First of five hinged frames in a soft hand's curling palm. Lengths run along the palm from the post's axis, heights from mid-palm. The palm is straight to 106 mm, then curls at 60 mm radius.

- Carrier: a metal tongue 17 mm wide, 14 to 5 mm below middle, ending at 78 mm, with M4 threads at 46 and 72 mm.
- An air muscle, 12.2 mm thick before it swells, lies 4 mm above middle and curls at 57 mm radius. Its 17 mm ferrule spans 44 to 62 mm, and its plug is screwed from below at 33.5 mm.
- A finger hangs at 93.4 mm: plug 19 mm round, 17 mm across flats, top 11 mm below middle, one M4 screw from above, 4.7 mm from the finger's centre toward the inside of the curl.
- The next frame turns 8° on an upright 5 mm pin, 32° round the curl at 68 mm radius. Its tongue spans −12.75 to 5.5 mm.
- A 26 × 0.6 mm spring leaf starts outside at 8°, with two M3 screws at 12°.
- The muscle pulls the frames toward the post with up to 330 N.
- Five a year.

Channel, socket and hinge all meet in one curved body, so I print it in PETG and ream the pin hole. The body is 27 mm wide and 33 mm high.

The main load is the muscle's 330 N. The seat for the metal tongue ends at 78 mm, so frame and tongue butt there and the two M4 screws carry none of the pull in shear. The muscle lies 13.5 mm above the tongue's middle, though, so its pull also tips the frame. The screw at 46 mm, 32 mm from the butting end, holds that with up to 330 × 13.5 / 32 = 140 N of tension, which is little for an M4. Those screws and the finger's pass through steel sleeves, because plastic would creep under their preload. An 8 mm hole lets the plug's screw bear directly on the metal.

The muscle's channel is 15 mm wide, with coves of 7 mm radius at the foot of its walls. At the far end a fork leaves 19 mm for the neighbour's 18.25 mm tongue. Under it a lap carries a curved slot, in which a 4 mm pin from the neighbour ends the 8° of travel. The leaf lies in a shallow bed, and its screws go into melted-in inserts.

The model, in CadQuery:

```python
"""Wrist frame. The end of its seat bears on the core's tongue, and takes the muscle's pull off the screws."""

import math
import cadquery as cq

WASHER, LARGE_WASHER = {4: (4.3, 9, 0.8)}, {4: (4.3, 12, 1), 5: (5.3, 15, 1.2)}  # ISO 7089 and ISO 7093: bore, outside, thickness
SLEEVE_D, SLEEVE_L = 6, 4  # a steel sleeve takes the preload wherever an M4 screw passes through plastic
LEAD_IN = 0.5
PRESS = 0.03
PIN_D = 4
PALM_H = 46
PALM_R, LINK_ANGLE = 60, 60
FINGER_ANGLES = [122 + a for a in (-134, -LINK_ANGLE, 0, LINK_ANGLE, 134)]  # round the curl, evenly to each side of the middle finger
FINGERS = len(FINGER_ANGLES)
WRIST_GAP = 19.5
WRIST_CUFF = 10
WRIST_RIBS = 17
RIB_STRAIGHT = 4.5
WRIST_L = WRIST_GAP + WRIST_CUFF + WRIST_RIBS * RIB_STRAIGHT
CORE_END = 78
TONGUE_BOTTOM, TONGUE_TOP, TONGUE_FROM = -14, -5, 26
FRAME_SCREW_AT = (46, 72)
ACCESS_D = 8
FRAME_W = 27
FRAME_BOTTOM = -20
FRAME_TOP = 13
FRAME_FLOOR = -3
CHANNEL_X = (-10, 5)
COVE_R = 7  # coves brace the channel's walls: the muscle bears on the inner, and the knuckles stand on the outer
SEAT_W, WRIST_SEAT_W, PRINT_PLAY = 17.5, 20, 0.3
SPINE_T = 0.6
SPINE_Z = (-15, 11)
SPINE_PAST = 24
SPINE_SCREW_IN = 4
SPINE_SCREW_Z = (-8, 4)
INSERT_L = 4
KNUCKLE_ANGLES = [FINGER_ANGLES[1] + (k - 0.5) * LINK_ANGLE for k in range(FINGERS - 1)]
KNUCKLE_OPENS = 8
KNUCKLE_AT = 8
KNUCKLE_R = 4.8
KNUCKLE_GAP = 0.4
KNUCKLE_PIN = (5, 32)
FORK_Z = (-13, 6)
LAP_X = (-21, -10.5)
LAP_L = 13
LAP_CORNER = 3
KEEPER_AT = (-15.5, 5.5)
SLOT_FLOOR = -18.75
SPINE_FROM, SPINE_TO = KNUCKLE_ANGLES[0] - SPINE_PAST, KNUCKLE_ANGLES[-1] + SPINE_PAST
PORT_AT = 5
BLOCK_SCREW_AT = 10.5
MUSCLE_R = PALM_R - 3
WRIST_PORT_AT = 39
ROOT_Z = -34
PLUG_D = 19
PLUG_AF = 17
PLUG_H = 23
THIN_AT = 4.7
PORT_REACH = math.hypot(WRIST_L - WRIST_PORT_AT, PALM_R)
SKEW = math.degrees(math.asin(PALM_R / PORT_REACH) - math.asin(MUSCLE_R / PORT_REACH))


def pos(x, y, z):
    return cq.Location((x, y, z))


def turn(axis, angle):
    return cq.Location((0, 0, 0), axis, angle)


def along(s):
    """The section of the palm s from the post's axis: x outward, y onward, z up."""
    on_arc = max(s - WRIST_L, 0)
    angle = 90 + math.degrees(on_arc / PALM_R)
    return pos(-WRIST_L, -PALM_R, 0) * turn((0, 0, 1), angle) * pos(PALM_R, s - WRIST_L - on_arc, 0)


def curl(angle):
    """How far along the palm that angle of its curl lies."""
    return WRIST_L + PALM_R * math.radians(angle)


def sketch_at(place, z=0):
    """A workplane at height z over place."""
    return cq.Workplane(cq.Plane(place * pos(0, 0, z)))


def across(s):
    """The upright plane across the palm: x outward, y up."""
    return sketch_at(along(s) * turn((1, 0, 0), 90))


FACING_OUT = turn((0, 1, 0), 90)
FACING_DOWN = turn((1, 0, 0), 180)
PLUG_SCREW_SEAT = pos(-WRIST_PORT_AT, 0, 0) * turn((0, 0, 1), SKEW) * pos(BLOCK_SCREW_AT - PORT_AT, 0, TONGUE_BOTTOM)
SOCKET = along(curl(FINGER_ANGLES[0]))
KNUCKLE = along(curl(KNUCKLE_ANGLES[0])) * pos(KNUCKLE_AT, 0, 0)
CURL_AXIS = ((-PALM_R, 0), (-PALM_R, 1))  # on a plane across the palm
SPINE_SEATS = [along(curl(SPINE_FROM + SPINE_SCREW_IN)) * pos(FRAME_W / 2 - SPINE_T, 0, z) * FACING_OUT for z in SPINE_SCREW_Z]
ROOT_SEAT = SOCKET * pos(-THIN_AT, 0, ROOT_Z + PLUG_H + SLEEVE_L)
FRAME_SEATS = [pos(-x, 0, TONGUE_BOTTOM - SLEEVE_L) * FACING_DOWN for x in FRAME_SCREW_AT]


def sleeve_hole(seat, washer_d):
    """The hole for a screw's sleeve under its seat, and the room for its washer and head over it."""
    sleeve = sketch_at(seat).circle((SLEEVE_D + PRINT_PLAY) / 2).extrude(-SLEEVE_L)
    return sleeve.union(sketch_at(seat).circle(washer_d / 2 + PRINT_PLAY).extrude(PALM_H))


def channel_section(plane):
    """The section of the channel for the palm's muscle."""
    return (
        plane.moveTo(-FRAME_W / 2, FRAME_BOTTOM)
        .lineTo(FRAME_W / 2, FRAME_BOTTOM)
        .lineTo(FRAME_W / 2, FRAME_TOP)
        .lineTo(CHANNEL_X[1], FRAME_TOP)
        .lineTo(CHANNEL_X[1], FRAME_FLOOR + COVE_R)
        .tangentArcPoint((-COVE_R, -COVE_R))
        .lineTo(CHANNEL_X[0] + COVE_R, FRAME_FLOOR)
        .tangentArcPoint((-COVE_R, COVE_R))
        .lineTo(CHANNEL_X[0], FRAME_TOP)
        .lineTo(-FRAME_W / 2, FRAME_TOP)
        .close()
    )


# A length of the channel, with the leaf's bed outside it and one finger's socket under it
frame = channel_section(across(WRIST_L)).extrude(WRIST_L - TONGUE_FROM)
frame = frame.union(channel_section(across(WRIST_L)).revolve(KNUCKLE_ANGLES[0], *CURL_AXIS))

bed = (
    across(curl(SPINE_FROM - 0.5))
    .moveTo(FRAME_W / 2, SPINE_Z[0] - LEAD_IN + PALM_H / 2)
    .rect(2 * SPINE_T, PALM_H)
    .revolve(SPINE_TO - SPINE_FROM + 1, *CURL_AXIS)
)
frame = frame.cut(bed)

socket_h = ROOT_Z + PLUG_H - FRAME_BOTTOM
socket = (
    sketch_at(SOCKET, FRAME_BOTTOM)
    .circle((PLUG_D + PRINT_PLAY) / 2)
    .extrude(socket_h)
    .intersect(sketch_at(SOCKET, FRAME_BOTTOM).rect(PLUG_AF + PRINT_PLAY, FRAME_W).extrude(socket_h))
)
frame = frame.cut(socket).cut(sleeve_hole(ROOT_SEAT, WASHER[4][1]))

for wide, floor in ((SEAT_W, TONGUE_BOTTOM), (WRIST_SEAT_W, TONGUE_TOP)):  # for the tongue, and for the muscle's plug and ferrule
    seat = cq.Workplane("XY").box(CORE_END, wide, PALM_H, centered=(False, True, False))
    frame = frame.cut(seat.translate((-CORE_END, 0, floor)))
for place in FRAME_SEATS:
    frame = frame.cut(sleeve_hole(place, LARGE_WASHER[4][1]))
# the plug's screw passes, and bears on the core
frame = frame.cut(sketch_at(PLUG_SCREW_SEAT).circle(ACCESS_D / 2).extrude(PALM_H, both=True))
for place in SPINE_SEATS:
    frame = frame.cut(sketch_at(place).circle(2).extrude(-(INSERT_L + 1.5)))

# The frame's far end: the fork that holds the pin, and the lap with the keeper's slot
room_r = KNUCKLE_R + KNUCKLE_GAP
room = (
    sketch_at(KNUCKLE, FORK_Z[0])
    .moveTo(FRAME_W, -room_r)
    .lineTo(0, -room_r)
    .threePointArc((-room_r, 0), (0, room_r))
    .lineTo(FRAME_W, room_r)
    .close()
    .extrude(FORK_Z[1] - FORK_Z[0])
)
frame = frame.cut(room)
for low, high in ((FRAME_BOTTOM, FORK_Z[0]), (FORK_Z[1], FRAME_TOP)):
    frame = frame.union(sketch_at(KNUCKLE, low).circle(KNUCKLE_R).extrude(high - low))
frame = frame.cut(sketch_at(KNUCKLE).circle((KNUCKLE_PIN[0] - PRESS) / 2).extrude(PALM_H, both=True))

lap = (
    sketch_at(KNUCKLE, FRAME_BOTTOM)
    .moveTo(LAP_X[0], 0)
    .lineTo(LAP_X[0], LAP_L - LAP_CORNER)
    .tangentArcPoint((LAP_CORNER, LAP_CORNER))
    .lineTo(LAP_X[1] - LAP_CORNER, LAP_L)
    .tangentArcPoint((LAP_CORNER, -LAP_CORNER))
    .lineTo(LAP_X[1], 0)
    .close()
    .extrude(FORK_Z[0] - FRAME_BOTTOM)
)
frame = frame.union(lap)

radius, at = math.hypot(*KEEPER_AT), math.atan2(*KEEPER_AT[::-1])
travel = PRINT_PLAY / radius - math.radians(KNUCKLE_OPENS)
inner, outer = radius - PIN_D / 2 - PRINT_PLAY, radius + PIN_D / 2 + PRINT_PLAY


def on_travel(r, part):
    """The point at radius r from the knuckle's pin, that part of the way along the keeper's travel."""
    return r * math.cos(at + part * travel), r * math.sin(at + part * travel)


slot = (
    sketch_at(KNUCKLE, SLOT_FLOOR)
    .moveTo(*on_travel(outer, 0))
    .threePointArc(on_travel(outer, 0.5), on_travel(outer, 1))
    .tangentArcPoint(on_travel(inner, 1), relative=False)
    .threePointArc(on_travel(inner, 0.5), on_travel(inner, 0))
    .tangentArcPoint(on_travel(outer, 0), relative=False)
    .close()
    .extrude(FORK_Z[0] - SLOT_FLOOR)
)
frame = frame.cut(slot)

result = frame
```
